An upright shaft takes the drive from a toy robot's base up through its waist to the arms. Heights are from the shaft's foot.

- 0 to 3 mm: a blind, greased hole, 2.1 mm across.
- 3 to 18 mm: a gear that runs free on the shaft, bore 2.1 mm.
- 18.3 to 23.7 mm: a wheel that drives the shaft, bore 1.95 mm right through. It is put on from below and must stop at exactly this height.
- 93.7 to 102.7 mm: a pinion that the shaft drives, bore 1.95 mm, with a closed end 1 mm thick on top.

After the gears are on, a cover with a 6.1 mm hole is lowered over everything above the wheel. The shaft turns at about 140 rpm and carries 26 mN m at worst. 100,000 a year, as cheaply as it can be made.

The gears' bores fix the diameter at 2 mm, and that is enough: 26 mN m gives 16 × 26/(π × 2³) = 17 MPa in shear, and over the 70 mm between the gears it twists by less than a degree.

The length is 101.7 mm, so the shaft bottoms in the pinion's closed end. The wheel's bore goes right through and gives no such stop, so the shaft has a collar at 23.7 mm. It is 3.2 mm across and 1 mm thick: a 0.6 mm ledge all round, yet far inside the cover's 6.1 mm hole.

Turning that collar would cut most of a 3.2 mm bar into chips. Instead I cut 2 mm wire of cold-heading steel C10C and upset the collar, which is quick and wastes almost nothing. Both ends are pointed by 0.3 mm to enter the bores. Knurls rolled on afterwards, 0.08 mm over size, grip the two gears, and nickel keeps off rust.

The model, in build123d:

```python
"""Dance shaft."""

from build123d import *

CRANK_Z = 128.5
PINION_START = 3
BORE_FLOOR = 1
SHAFT_D = 2
DANCE_FOOT = 22.8
SHAFT_COLLAR_D = 3.2
SHAFT_COLLAR_T = 1
COVER_TOP = 46.5
DANCE_SHAFT_L = CRANK_Z - PINION_START - BORE_FLOOR - DANCE_FOOT
POINT = 0.3


def shaft_profile(length):
    r = SHAFT_D / 2
    return [(0, 0), (r - POINT, 0), (r, POINT), (r, length - POINT), (r - POINT, length), (0, length)]


def dance_shaft_profile():
    """A plain shaft with a collar, which stops the dance wheel."""
    plain, z, r = shaft_profile(DANCE_SHAFT_L), COVER_TOP - DANCE_FOOT, SHAFT_COLLAR_D / 2
    return [*plain[:3], (SHAFT_D / 2, z), (r, z), (r, z + SHAFT_COLLAR_T - POINT), (r - POINT, z + SHAFT_COLLAR_T), (SHAFT_D / 2, z + SHAFT_COLLAR_T), *plain[3:]]


profile = dance_shaft_profile()

with BuildPart() as shaft:
    with BuildSketch(Plane.XZ):
        Polygon(*profile, align=None)
    revolve(axis=Axis.Z)

result = shaft.part
```
